- Fixed table for a removable cuvette plate in a spectrophotometer's sample chamber.
- Datum: x 0, y 0 at its middle; z 0 on its top (mm).
- Below: three M4 standoffs with their tops at z -6, at (41,-10), (-34,-10) and (3,10).
- Above: the cuvette plate lies flat on the whole top. Two 4 mm pins at (36,0) and (-44,0), standing 4 mm proud, locate it; an M4 thumbscrew at (-26,0) holds it.
- A sliding block parks against the edge at y -17.5. Its magnet meets a bonded one, 4 mm across and 3 mm long, at x -45, z -3; they part at about 6 N.
- Chamber walls at x -67.5 and 62.5.
- Ethanol wipes; stray light must not be reflected.
- 2,000 a year.

The sizes given suit standard flat bar, so I saw the table from 35 x 6 mm 6061 and add only holes. At 98 mm long it takes in both pins and the magnet, and stays well inside the chamber.

The plate above must lie flat, so the three M4 screws are countersunk, with 9.2 mm sinks that keep their heads below the top. Three supports can't rock.

The pins press into 3.98 mm holes, 6 mm deep through the bar, on the middle line. They stand 80 mm apart, which keeps the removable plate's angle true. The thumbscrew's M4 thread is cut straight into the bar, also through its full 6 mm.

The magnet sits flush in a 4.1 mm seat drilled into the edge at half thickness, with a little room for glue. Black anodising resists the ethanol and dulls reflections.

The model, in CadQuery:

```python
"""Platform. x and y are the instrument's, with its middle at x 115, y 446; z is its own, 0 on its underside and 6 on its top."""

import cadquery as cq

CLEAR_M4 = 4.5
BEAM_Y = 446
POSTS = [(156, 436), (81, 436), (118, 456)]
PLATFORM_X, PLATFORM_W, PLATFORM_L, PLATFORM_T = 115, 98, 35, 6
THUMB_X = 89
DOWEL_XS = (151, 71)
DOWEL_SEAT = 3.98
SINK_M4 = 9.2
KEEPER_X = 70
MAGNET_D = 4
MAGNET_T = 3


def magnet_seat(origin, d, depth):
    """A drilled seat with room for glue, which ends in the drill's point."""
    r = (d + 0.1) / 2
    return (
        cq.Workplane("XY", origin=origin)
        .polyline([(0, 0), (r, 0), (r, depth), (0, depth + 0.3 * (d + 0.1))])
        .close()
        .revolve(360, (0, 0), (0, 1))
    )


platform = (
    cq.Workplane("XY", origin=(PLATFORM_X, BEAM_Y, 0))
    .box(PLATFORM_W, PLATFORM_L, PLATFORM_T, centered=(True, True, False))
    .faces(">Z")
    .workplane(origin=(0, 0, 0))
    .pushPoints(POSTS)
    .cskHole(CLEAR_M4, SINK_M4, 90)
    .faces(">Z")
    .workplane(origin=(0, 0, 0))
    .pushPoints([(THUMB_X, BEAM_Y)])
    .hole(4)
    .faces(">Z")
    .workplane(origin=(0, 0, 0))
    .pushPoints([(x, BEAM_Y) for x in DOWEL_XS])
    .hole(DOWEL_SEAT)
    .cut(magnet_seat((KEEPER_X, BEAM_Y - PLATFORM_L / 2, PLATFORM_T / 2), MAGNET_D, MAGNET_T))
)

result = platform
```
